A 200 kg parts pallet stands on an assembly vehicle on four legs. One of these parts receives each leg. Datum: the middle of the leg, z = 0 on the vehicle's deck, y lengthwise.

- Leg foot: 120 mm square, lowered from above.
- Under the foot lies a plastic pad, 140 (x) x 100 x 50 high. Pad and deck share four M5 screws at x = ±40, y = ±38.
- Load: 490 N down. In braking at 1.23 m/s² the pallet pushes lengthwise with 246 N; assume one rest takes it all.
- The foot must be kept from walking lengthwise.
- At one leg a sensor stands on the +y side, fixed by two M5 screws, 30 apart about x = -40, 85 above the deck. The screws are 40 long and pass through its body, which is 30 thick. From 135 to 185 above the deck its head stands out 11 further toward the leg than the body.
- 160 a year. It gets knocked, indoors.

The foot needs a floor and two walls, fore and aft. That is a channel: one S235 strip, 8 thick and 160 wide, laser-cut and bent up twice.

Outside it is 150 long, so 134 remains between the walls, 7 to spare on each side of a 120 foot. The walls are 112 high. The pad's top lies at 58, so they stand 54 above it and catch the leg before it lands.

If one wall takes the whole 246 N at its top edge, it bends at about 15 MPa. The thickness serves the sensor too: its two M5 screws thread into the wall itself, with no nuts on the side where the leg comes down.

Screwed straight to the wall, though, the sensor is in the leg's way. Its head reaches 3 past the wall's inner face, which leaves a centred foot 4 there instead of 7, and its screws stand 2 out of the wall. A foot set down further off lands on the sensor. So a loose 5 mm steel plate, 48 x 40 with two 5.5 holes, goes between sensor and wall. The head then stays 2 behind the inner face, and the screws have 5 mm of thread and end 3 short of that face. Any foot that fits between the walls clears both. The plate also sets the sensor 5 further from the leg, which its range must allow.

The floor has 5.5 holes on the pad's pattern, so the same four screws hold pad, channel and deck. All four rests have the sensor holes, which keeps them interchangeable.

CAD program (CadQuery, mm):

```python
"""Pallet rest."""

import cadquery as cq

CLEAR = {3: 3.4, 4: 4.5, 5: 5.5, 6: 6.6, 8: 9, 10: 11, 12: 13.5, 16: 17.5}  # ISO 273 medium
REST = (160, 150, 112)
REST_T = 8
REST_HOLES = [(x, y) for x in (-40, 40) for y in (-38, 38)]
PALLET_SWITCH_HOLES = [(-15, 85), (15, 85)]  # M5 threads; a loose 5 mm plate between sensor and wall keeps head and screws clear of the leg
STANDING = (True, True, False)


def folded(wide, long, high, thick, radius):
    """Sheet bent into a channel, open at the top, with the given inside radius."""
    outer = (
        cq.Workplane("XY")
        .box(wide, long, high, centered=STANDING)
        .edges("|X and <Z")
        .fillet(radius + thick)
    )
    inner = (
        cq.Workplane("XY", origin=(0, 0, thick))
        .box(wide, long - 2 * thick, high - thick, centered=STANDING)
        .edges("|X and <Z")
        .fillet(radius)
    )
    return outer.cut(inner)


wide, long, high = REST
rest_holes = cq.Workplane("XY").pushPoints(REST_HOLES).circle(CLEAR[5] / 2).extrude(REST_T)
switch_holes = (
    cq.Workplane("XZ", origin=(0, long / 2, 0))
    .pushPoints([(x - 40, z) for x, z in PALLET_SWITCH_HOLES])
    .circle(5 / 2)
    .extrude(REST_T)
)

result = folded(wide, long, high, REST_T, 10).cut(rest_holes).cut(switch_holes)
```
